The left shin of a desktop biped needs a cross piece that joins its two side links and carries the knee servo's box on top. Measure x outward from the knee servo's back, y backward and z upward from the ankle axis (mm).

- Side links: flat tongues at x −6.7 and x 29.4, 12 wide, with screw holes at y ±3.75, z 20.8. Each has a shoulder at z 18.3 for the piece to rest on.
- Knee box: underside at z 23.3, from x −1.5 to 14.5, rear end at y 8.5, reaching forward past the piece. Pilots in its underside at x 1.7 and 8.2, y 5.7.
- The knee's torque, 0.15 N m either way, tries to tip the box forward or back.
- Screws are M2 × 5, need 3.4 of thread and may carry 50 N each.
- The ankle's box turns below z 17.
- One a year.

Between the links' shoulders and the knee box there is 5 mm, so the bar is 5 mm thick, 12 mm wide and 36.1 mm long, with pilots in its ends.

The box's screws are at y 5.7, too near the bar's edge at y 6. An ear carries the bar back to y 9.9 beneath them. The torque then tips the box about its own rear edge at worst, 2.8 mm from the screws: 150 / 2.8 = 54 N, or 27 N each, inside their 50 N.

A lip 1.5 mm high behind the box and a cheek 0.8 mm high beside it form a corner. It places the box for screwing and keeps it from turning on the bar.

The screws come from below in 4.2 mm counterbores that leave 1.6 mm under the heads, so 3.4 mm of thread reaches the box.

I print it flat in PLA with the seat up.

CAD program (CadQuery, mm):

```python
"""Shin bar left. x and y are measured as in the brief; z = 0 is the bar's mid-height, 20.8 above the ankle axis."""

import cadquery as cq

SHIN_BACK = 3.5
TAB_Z = 16
PILOT, PILOT_DEPTH, CLEAR, HEAD_ROOM = 1.6, 4.2, 2.3, 4.2
LEAD_IN = 0.3
END_PLAY = 0.7                  # gap between the inner side link and the bearing it turns on at the ankle
BOX_NEAR = 12
HOLE_PITCH, HOLE_MID = 7.5, 8.2     # between the two pilots in each end; from the knee servo's back to the outer of the box's two screws
LEAD_ROOM = 1.5
PLATE_T = 1.6
BOSS_H = 1.5
LINK_W = 12
LAP_T = 1.6
HORN_LINK_T = 4.4
IDLE_LINK_T = 3
HORN_LINK_Z = 26.6
IDLE_Z = -(LEAD_ROOM + PLATE_T + BOSS_H + END_PLAY)
BAR_T = 5
BAR_Z = IDLE_Z - IDLE_LINK_T + LAP_T
BAR_L = HORN_LINK_Z + HORN_LINK_T - LAP_T - BAR_Z
KNEE_SCREWS, KNEE_SCREW_OFF = (1.7, HOLE_MID), 9.2      # shin bar to knee box
LIP_T, LIP_H, CHEEK_H = 1.4, 1.5, 0.8                   # the corner on the shin bar that the knee box sits in


def span(x, y, z):
    """A block between two values on each axis."""
    size = [b - a for a, b in (x, y, z)]
    return cq.Workplane("XY").box(*size, centered=False).translate((x[0], y[0], z[0]))


def bar_blank():
    """A cross bar along x, measured from the backs of the pitch servos."""
    return (
        span((BAR_Z, BAR_Z + BAR_L), (-LINK_W / 2, LINK_W / 2), (-BAR_T / 2, BAR_T / 2))
        .edges("|Y").chamfer(LEAD_IN)
        .copyWorkplane(cq.Workplane("YZ", origin=(BAR_Z, 0, 0)))
        .rarray(HOLE_PITCH, 1, 2, 1).circle(PILOT / 2).cutBlind(PILOT_DEPTH)
        .copyWorkplane(cq.Workplane("YZ", origin=(BAR_Z + BAR_L, 0, 0)))
        .rarray(HOLE_PITCH, 1, 2, 1).circle(PILOT / 2).cutBlind(-PILOT_DEPTH)
    )


screws_y, end_y, rim_x, top = KNEE_SCREW_OFF - SHIN_BACK, BOX_NEAR - SHIN_BACK, TAB_Z - LEAD_ROOM, BAR_T / 2
screws = [(x, screws_y) for x in KNEE_SCREWS]

bar = (
    bar_blank()
    .union(span((-LEAD_ROOM, rim_x + LIP_T), (0, end_y + LIP_T), (-top, top)))                  # ear under the knee box's end
    .union(span((-LEAD_ROOM, rim_x + LIP_T), (end_y, end_y + LIP_T), (top, top + LIP_H)))       # lip and cheek place the box and keep it from turning
    .union(span((rim_x, rim_x + LIP_T), (-LINK_W / 2, end_y), (top, top + CHEEK_H)))
    .edges(">Z").chamfer(LEAD_IN)
)

result = (
    bar.copyWorkplane(cq.Workplane("XY", origin=(0, 0, -top)))
    .pushPoints(screws).circle(CLEAR / 2).cutBlind(BAR_T)
    .copyWorkplane(cq.Workplane("XY", origin=(0, 0, -top)))
    .pushPoints(screws).circle(HEAD_ROOM / 2).cutBlind(BAR_T - LAP_T)
)
```
